- Fork that bends on a robot's wrist and carries the tool's drive. Origin at the wrist's centre; x to the tool, y left, z up.
- Between its arms: a hub 126 mm across, y = −64 to 70. Its 112 mm neck runs back; bend ±125°. End stops: rubber pads on the neck, 26 mm wide, their faces 57 mm above and below its axis, 103 to 147 mm from the centre.
- Right: bend reducer on y = −127, pilot 176 mm. M8 on a 202 mm circle, every 72°: cover screws from 0° (forward), reducer screws from 24° and 48° upward.
- Front: tool reducer on x = 150, pilot 152 mm; M8 at z = ±79, y = 56 and −70; z = ±46, y = 98 and −100.
- Left, on y = 84: 62 mm bearing carrier at x = 0, six M5 on 74 mm; 42 mm bearings at x = 114. A 16 mm stud at x = 57, shoulder y = 95. Gears and shafts reach y = 117.
- 2.06 kN, 506 mm from the centre.
- IP67; 4,000 yearly.

Two reducers at right angles and a gear train must keep their places to each other, so I make fork and nose one ductile iron casting. Its rooms are cored, and cheeks and nose are milled.

The cheeks stand 138 mm apart, 2 mm clear of the hub on each side. At ±125° the neck would run into the nose's root, so two scoops of 59.5 mm radius are cored there, 3.5 mm clear of it. The edges of its rubber pads lie 58.5 mm from its axis, 1 mm clear, and meet the scoops on an overrun.

The right cheek is a ring 224 mm across, wide enough for the 202 mm screw circle outside the reducer's pilot.

The left cheek is a shallow box. A floor of 12 to 15 mm parts its gears from the open fork, with a raised boss for the stud. The rim is milled at y = 118, just beyond the shaft's end, and takes a flat cover on nine M5.

A pocket for grease lies between the two reducers. A 9 mm wall shuts it off from the bend reducer, and a nipple and a plug on the right fill and vent it.

The part in CadQuery (millimetres):

```python
"""Swinging housing."""

import math
import cadquery as cq

STOCK = 3  # machining stock on castings
LEAD = 0.8  # lead-in chamfer of seats and shaft ends
RIM_BREAK = 1  # chamfer on the edges of castings that a hand meets
PITCH = {5: 0.8, 8: 1.25}


def along_x(x=0, y=0, z=0, way=1):
    return cq.Workplane(cq.Plane((x, y, z), (0, 0, 1), (way, 0, 0)))


def along_y(y=0, x=0, z=0, way=1):
    return cq.Workplane(cq.Plane((x, y, z), (0, 0, 1), (0, way, 0)))


def side_view(y):
    """Sketched in x and z; it looks to the robot's right."""
    return cq.Workplane("XZ", origin=(0, y, 0))


def front_view(x):
    """Sketched in y and z; it looks forward."""
    return cq.Workplane("YZ", origin=(x, 0, 0))


def polar(r, angle):
    return r * math.cos(math.radians(angle)), r * math.sin(math.radians(angle))


def circle(r, count, start=0):
    return [polar(r, start + 360 * k / count) for k in range(count)]


def oblong(u0, u1, v0, v1, r=0):
    return [(u0, v0, r), (u1, v0, r), (u1, v1, r), (u0, v1, r)]


def sketch(plane, points):
    """A closed outline with corners (u, v) or (u, v, radius)."""
    for k, point in enumerate(points):
        here = cq.Vector(*point[:2])
        r = point[2] if len(point) > 2 else 0
        turn = [here]
        if r:
            back = (cq.Vector(*points[k - 1][:2]) - here).normalized()
            on = (cq.Vector(*points[(k + 1) % len(points)][:2]) - here).normalized()
            half = back.getAngle(on) / 2
            turn = [
                here + back * (r / math.tan(half)),
                here + (back + on).normalized() * (r / math.sin(half) - r),
                here + on * (r / math.tan(half)),
            ]
        turn = [(p.x, p.y) for p in turn]
        plane = plane.lineTo(*turn[0]) if k else plane.moveTo(*turn[0])
        if r:
            plane = plane.threePointArc(turn[1], turn[2])
    return plane.close()


def spun(profile, x=0):
    """Revolves corners (r, y) or (r, y, radius) about an axis along y."""
    return sketch(cq.Workplane("ZY", origin=(x, 0, 0)), profile).revolve(360, (0, 0, 0), (0, 1, 0))


def drum(r, y0, y1, x=0):
    return along_y(y0, x).circle(r).extrude(y1 - y0)


def tapped(at, spots, d, thread, depth, pitch):
    """Tapped holes: thread deep at the major diameter, then the core."""
    threads = at.pushPoints(spots).circle(d / 2).extrude(-thread)
    cores = at.pushPoints(spots).circle((d - pitch) / 2).extrude(-depth)
    return threads.union(cores)


def screw_holes(at, spots, d, reach):
    """Tapped holes for cap screws that reach so far into the casting."""
    thread = reach + 2 * PITCH[d]
    return tapped(at, spots, d, thread, thread + 3 * PITCH[d], PITCH[d])


J5_FLANGE, J5_NOSE_R = -127, 88  # the J5 reducer's seat
J6_FLANGE, J6_BODY_R = 150, 76  # the J6 reducer's seat
NOSE = [(-120, -68), (-88, -92), (64, -92), (118, -52), (118, 52), (64, 92), (-88, 92), (-120, 68)]  # y and z round the J6 flange
CROSS_X = 114  # the second cross shaft, ahead of J5
IDLER_X = CROSS_X / 2
MITRE_BACK = 42
J5_MARK = -30
NECK_R = 56
HUB_R = 63
J5_RANGE = 125
CHEEK_R, FORK_RIGHT, FORK_LEFT, GEAR_FLOOR, CHEEK_LEFT = 112, -66, 72, 84, 118
TRUNNION_D, IDLER_BOSS = 62, 95
CROSS_OD = 42
KEEPER_SPOTS = [polar(26.5, angle) for angle in (-30, -150)]  # their washers hold the second cross shaft's bearings
GEAR_ROOM = [(-46, -50, 45), (78, -40, 40), (141, -20, 24), (141, 20, 24), (78, 40, 40), (-46, 50, 45)]
GEAR_COVER_SPOTS = [(0, -62), *[(way * z, x) for way in (-1, 1) for z, x in ((54, -30), (56, 28), (48, 84), (32, 136))]]


def hand_outside():
    front = J6_FLANGE + STOCK
    cheek = spun([
        (0, J5_FLANGE - STOCK), (CHEEK_R - RIM_BREAK - STOCK, J5_FLANGE - STOCK), (CHEEK_R, J5_FLANGE + RIM_BREAK),
        (CHEEK_R, -100, 20), (98, FORK_RIGHT, 6), (0, FORK_RIGHT)])

    def section(x, height, width):
        return sketch(front_view(x), [(y * width, z * height, 10) for y, z in NOSE]).val()

    nose = cq.Solid.makeLoft(
        [section(40, 0.74, 0.97), section(128, 1, 1), section(J6_FLANGE - RIM_BREAK, 1, 1), section(front, 0.96, 0.97)], True)

    def on_seam(edge):
        middle = cq.Vertex.makeVertex(*edge.positionAt(0.5).toTuple())
        return cheek.val().distance(middle) < 0.01 and nose.distance(middle) < 0.01

    housing = cheek.union(cq.Workplane(obj=nose)).edges().filter(on_seam).fillet(6)
    left = (
        sketch(side_view(FORK_LEFT), [(-76, -88, 73), (front - 1, -50, 5), (front - 1, 50, 5), (-76, 88, 73)])
        .extrude(FORK_LEFT - CHEEK_LEFT - STOCK)
        .faces("<Y").edges().fillet(2)
        .faces(">Y").edges().chamfer(STOCK + RIM_BREAK)
    )
    return housing.union(left)


def hand_room():
    room = drum(HUB_R + 3, FORK_RIGHT - 1, FORK_LEFT)
    for way in (-1, 1):  # scoops, in which the neck lies at the ends of its travel
        x, z = polar(1, way * (180 - J5_RANGE))
        room = room.union(cq.Workplane(cq.Plane((0, 0, 0), (0, 1, 0), (x, 0, z))).circle(NECK_R + 3.5).extrude(220))
    room = room.union(
        side_view(NECK_R + 3)
        .polyline([(0, 0), polar(200, 180 - J5_RANGE), (-50, 160), (-50, -160), polar(200, J5_RANGE - 180)]).close()
        .extrude(2 * NECK_R + 6)
    )
    r = J5_NOSE_R
    room = room.union(spun([
        (0, -150), (r - STOCK, -150), (r - STOCK, -110), (r + 2, -105), (r + 2, FORK_RIGHT + 2), (0, FORK_RIGHT + 2)]))
    # The gears' rooms
    room = room.union(
        sketch(side_view(39), [(CROSS_X - 28.5, -28.5, 28), (175, -28.5), (175, 28.5), (CROSS_X - 28.5, 28.5, 28)]).extrude(69))
    grease = (  # a pocket for grease, walled off from the J5 reducer's room
        sketch(side_view(-44), oblong(r + 11, 134, -40, 40, 12))
        .extrude(58)
        .faces("<Y").edges().fillet(8)
        .faces(">Y").edges().fillet(8)
    )
    boss = sketch(along_y(GEAR_FLOOR, IDLER_X), oblong(-17, 17, -13, 13, 12)).extrude(IDLER_BOSS + STOCK - GEAR_FLOOR)
    return (
        room.union(grease)
        .union(drum(14, -50, -20, CROSS_X))
        .union(drum(TRUNNION_D / 2 - STOCK, 60, 100))
        .union(drum(CROSS_OD / 2 - STOCK, 30, 100, CROSS_X))
        .union(sketch(side_view(140), GEAR_ROOM).extrude(140 - GEAR_FLOOR - STOCK))
        .cut(boss)
    )


part = hand_outside().cut(hand_room())

# The J5 reducer's seat, its screws and those of its cover
r = J5_NOSE_R
part = part.cut(spun([
    (0, J5_FLANGE - STOCK - 3), (CHEEK_R + 3, J5_FLANGE - STOCK - 3), (CHEEK_R + 3, J5_FLANGE),
    (r + LEAD, J5_FLANGE), (r, J5_FLANGE + LEAD), (r, J5_FLANGE + 22), (0, J5_FLANGE + 22)]))
part = part.cut(screw_holes(along_y(J5_FLANGE, way=-1), circle(101, 5, -66) + circle(101, 5, -42), 8, 14.5))
part = part.cut(screw_holes(along_y(J5_FLANGE, way=-1), circle(101, 5, -90), 8, 14))

# Spot-faced grease ports: M10 x 1 for a grease nipple, M12 x 1.5 for a plug
for x, z, d, pitch in ((126, 28, 10, 1), (124, -28, 12, 1.5)):
    part = part.cut(along_y(-119, x, z, -1).circle(d / 2 + 3).extrude(8))
    part = part.cut(tapped(along_y(-119, x, z, -1), [(0, 0)], d, 13, 26, pitch))

# One of the two zero marks of the axis, which stand in line at its zero
z, x = polar(1, J5_MARK)
part = part.cut(
    cq.Workplane(cq.Plane((78 * x, FORK_LEFT + 7, 78 * z), (0, 1, 0), (x, 0, z))).circle(1.5).extrude(-3))

# The gear cover's face
part = part.cut(along_y(CHEEK_LEFT, 38).rect(180, 250).extrude(STOCK + 3))
part = part.cut(screw_holes(along_y(CHEEK_LEFT), GEAR_COVER_SPOTS, 5, 7.15))

# The idler's boss
part = part.cut(spun([
    (0, IDLER_BOSS - 17), (8, IDLER_BOSS - 17), (8, IDLER_BOSS), (20, IDLER_BOSS),
    (20, IDLER_BOSS + STOCK + 3), (0, IDLER_BOSS + STOCK + 3)], IDLER_X))

# The trunnion's pilot bore, with a recess at its mouth for an O-ring on the spigot
r, recess = TRUNNION_D / 2, 2.8
part = part.cut(spun([
    (0, GEAR_FLOOR - 13), (r, GEAR_FLOOR - 13), (r, GEAR_FLOOR - recess - 0.3), (r + 0.3, GEAR_FLOOR - recess),
    (r + 1.6, GEAR_FLOOR - recess), (r + 1.6, GEAR_FLOOR - 0.5), (r + 2.1, GEAR_FLOOR),
    (43, GEAR_FLOOR), (43, GEAR_FLOOR + STOCK + 3), (0, GEAR_FLOOR + STOCK + 3)]))
part = part.cut(screw_holes(along_y(GEAR_FLOOR), circle(37, 6), 5, 5))

# The second cross shaft's bearings and their keepers
r, mouth = CROSS_OD / 2, GEAR_FLOOR + STOCK
part = part.cut(spun([(0, MITRE_BACK), (r, MITRE_BACK), (r, mouth - LEAD), (r + LEAD, mouth), (0, mouth)], CROSS_X))
part = part.cut(along_y(GEAR_FLOOR, CROSS_X).pushPoints(KEEPER_SPOTS).circle(8.5).extrude(STOCK + 3))
part = part.cut(screw_holes(along_y(GEAR_FLOOR, CROSS_X), KEEPER_SPOTS, 5, 6.8))

# The J6 reducer's seat and its screws
r = J6_BODY_R
part = part.cut(front_view(J6_FLANGE).rect(256, 200).extrude(STOCK + 3))
part = part.cut(
    cq.Workplane("ZX")
    .polyline([(0, J6_FLANGE - 4.5), (r, J6_FLANGE - 4.5), (r, J6_FLANGE - LEAD), (r + LEAD, J6_FLANGE), (0, J6_FLANGE)]).close()
    .revolve(360, (0, 0, 0), (0, 1, 0))
)
J6_SPOTS = [(u, v) for u in (-79, 79) for v in (-56, 70)] + [(u, v) for u in (-46, 46) for v in (-98, 100)]
part = part.cut(screw_holes(along_x(J6_FLANGE), J6_SPOTS, 8, 13))

result = part
```
